- Holds three inductive switches that tell a rail carriage where home and its two travel limits are.
- Datum: the carriage beam's upright rear face, a steel wall 12 mm thick.
- Switches: M18 bodies pointing straight down, each clamped by nuts 24 mm across flats. Their axes stand 31 mm behind the datum face, in a row along the rail, 60 mm apart.
- They sense steel flags from 3 mm above, so the row must stay level and stiff.
- No load but the switches' weight, a tug on a lead, and vibration.
- Dusty blast room.
- Each year 20 are needed.

A rolled angle already has the two faces this job needs: one against the beam, one level for the switches. I take 50 × 50 × 5 in S235, so nothing has to be bent or built up.

With the switch axes 31 mm out, a nut's corners stay 12 mm clear of the upright leg, and almost 10 mm of steel is left outside each hole. The holes are 18.5 mm, a loose fit for M18 bodies. The sensing gap is set with the nuts, so the bracket's own height isn't critical.

Three switches at 60 mm pitch take 120 mm. Another 25 mm at each end supports the outer nuts and gives a length of 170 mm.

The angle is sawn, drilled three times and welded along the beam. The 5 mm leg, held over its whole length, keeps the 3 mm gap steady.

The model, in CadQuery:

```python
"""Switch bracket, drawn standing on one sawn end: x = 0 is the beam's rear face, x points away from the beam, y up and z along the rail."""

import cadquery as cq

RAIL_Y = 355
RAIL_BEAM = 200
FLAG_T = 12
BEAM_D = 150
BEAM_BACK = RAIL_Y + BEAM_D / 2
SWITCH_PITCH = 60
SWITCH_ANGLE = (50, 50, 5)
SWITCH_D = 18
SWITCH_Y = RAIL_Y + (RAIL_BEAM + FLAG_T) / 2


def angle_section(w, h, wall):
    return cq.Workplane("XY").polyline(
        [(0, 0), (w, 0), (w, wall), (wall, wall), (wall, h), (0, h)]
    ).close()


SWITCH_OFFSETS = (-SWITCH_PITCH, 0, SWITCH_PITCH)
SWITCH_BRACKET_L = 2 * SWITCH_PITCH + 50

bracket = (
    angle_section(*SWITCH_ANGLE)
    .extrude(SWITCH_BRACKET_L)
    .copyWorkplane(cq.Workplane("XZ", origin=(SWITCH_Y - BEAM_BACK, 0, SWITCH_BRACKET_L / 2)))
    .pushPoints([(0, x) for x in SWITCH_OFFSETS])
    .hole(SWITCH_D + 0.5, SWITCH_ANGLE[2])
)

result = bracket
```
